Needed: the piece that holds a lead's rubber seal down on a motor's rear cover, and stops the lead from being pulled out. 50,000 a year.

The cover's face slopes at 32° to the motor's axis and is about 23 mm wide. The datum is where the 7.5 mm lead comes square out of it. From there the face runs 6.0 down the slope to an upright front, and 7.2 up to a ridge, behind which the roof falls at 19°. Screw pilots of 1.9, 7.6 deep, lie 8.6 either side.

The seal is 13.4 wide, stands 0.5 proud and must be pressed flush. Behind it a 9.8 mm flange is crimped on the lead. Customers lift the motor by the lead: allow 80 N along it. It is an outside part, seen by the buyer, in 40 °C air with splashes.

The pull sets the thickness. At 80 N each screw takes 40 N, and the flange's pressure leaves a lever of about 5.8 mm. Beside the lead's hole a plate 2.6 mm thick has a section modulus of about 3.4 mm³, so it sees some 68 MPa. PBT-GF30 V0 breaks at roughly 130, and it moulds to this shape with a straight pull.

The lead's hole narrows from 8.0 to 7.9 mm. It passes the lead freely, but the 9.8 flange behind the seal overlaps it by nearly 1 mm all round.

The plate is 22.6 mm wide, just inside the cover's face. Its nose is cut upright like the cover's front, and its tail continues the line of the roof, so no step shows there. The screw holes are 2.6 mm at the top for 2.2 mm tapping screws; a 9.5 long one bites 6.9 mm.

CAD program (build123d, mm):

```python
"""Cable clamp."""

import math
from build123d import *

FRAME_AT = 7.5
FRAME_LENGTH = 54
REAR_AT = FRAME_AT + FRAME_LENGTH
REAR_THICK = 3.5
REAR_FACE = REAR_AT + REAR_THICK
LENGTH = 92.5
GASKET = 0.8  # the gap that the covers' stops leave
COVER_AT = REAR_FACE + GASKET
EDGE_R = 0.5
GABLE_LEAN = 2
GABLE_FOOT = 24
GABLE_SLOPE = 32
GABLE_RIDGE_AT = 77
GABLE_TAIL = 25.7
GABLE_RUN = GABLE_RIDGE_AT - COVER_AT
GABLE_RIDGE = GABLE_FOOT + GABLE_RUN * math.tan(math.radians(GABLE_SLOPE))
ROOF_SLOPE = math.degrees(math.atan2(GABLE_RIDGE - GABLE_TAIL, LENGTH - GABLE_RIDGE_AT))
ENCODER_LEAD_D = 7.5
LEAD_UP_SLOPE = 6
CLAMP_WIDE = 22.6
CLAMP_THICK = 2.6
CLAMP_NOSE = 0.5
CLAMP_SCREW_Y = 8.6
CLAMP_HOLE = 2.5


def polar(radius, angle):
    return radius * math.cos(math.radians(angle)), radius * math.sin(math.radians(angle))


NOSE_WAY = (-polar(1, GABLE_SLOPE)[0], 0, polar(1, GABLE_SLOPE)[1])  # the motor's forward; from the lead, x runs up the slope and z out of the cover's face
CLAMP_SCREWS = [(0, side * CLAMP_SCREW_Y) for side in (-1, 1)]

nose, tail = -LEAD_UP_SLOPE - CLAMP_NOSE, GABLE_RUN / math.cos(math.radians(GABLE_SLOPE)) - LEAD_UP_SLOPE
with BuildPart() as clamp:
    with BuildSketch():
        with Locations(((nose + tail) / 2, 0)):
            Rectangle(tail - nose, CLAMP_WIDE)
    extrude(amount=CLAMP_THICK, taper=GABLE_LEAN)
    # The nose stands upright on the motor, and the tail carries on the roof
    split(bisect_by=Plane((nose, 0, 0.1), z_dir=NOSE_WAY), keep=Keep.BOTTOM)
    split(bisect_by=Plane((tail - 0.3, 0, 0.3), z_dir=(polar(1, GABLE_SLOPE + ROOF_SLOPE)[1], 0, polar(1, GABLE_SLOPE + ROOF_SLOPE)[0])), keep=Keep.BOTTOM)
    fillet(clamp.faces().sort_by(Axis.Z)[-1].edges().filter_by(Axis.X), EDGE_R)
    with BuildSketch(Plane.XY.offset(CLAMP_THICK)):
        Circle(ENCODER_LEAD_D / 2 + 0.25)
        with Locations(*CLAMP_SCREWS):
            Circle(CLAMP_HOLE / 2 + 0.05)
    extrude(amount=-CLAMP_THICK, taper=1, mode=Mode.SUBTRACT)

result = clamp.part
```
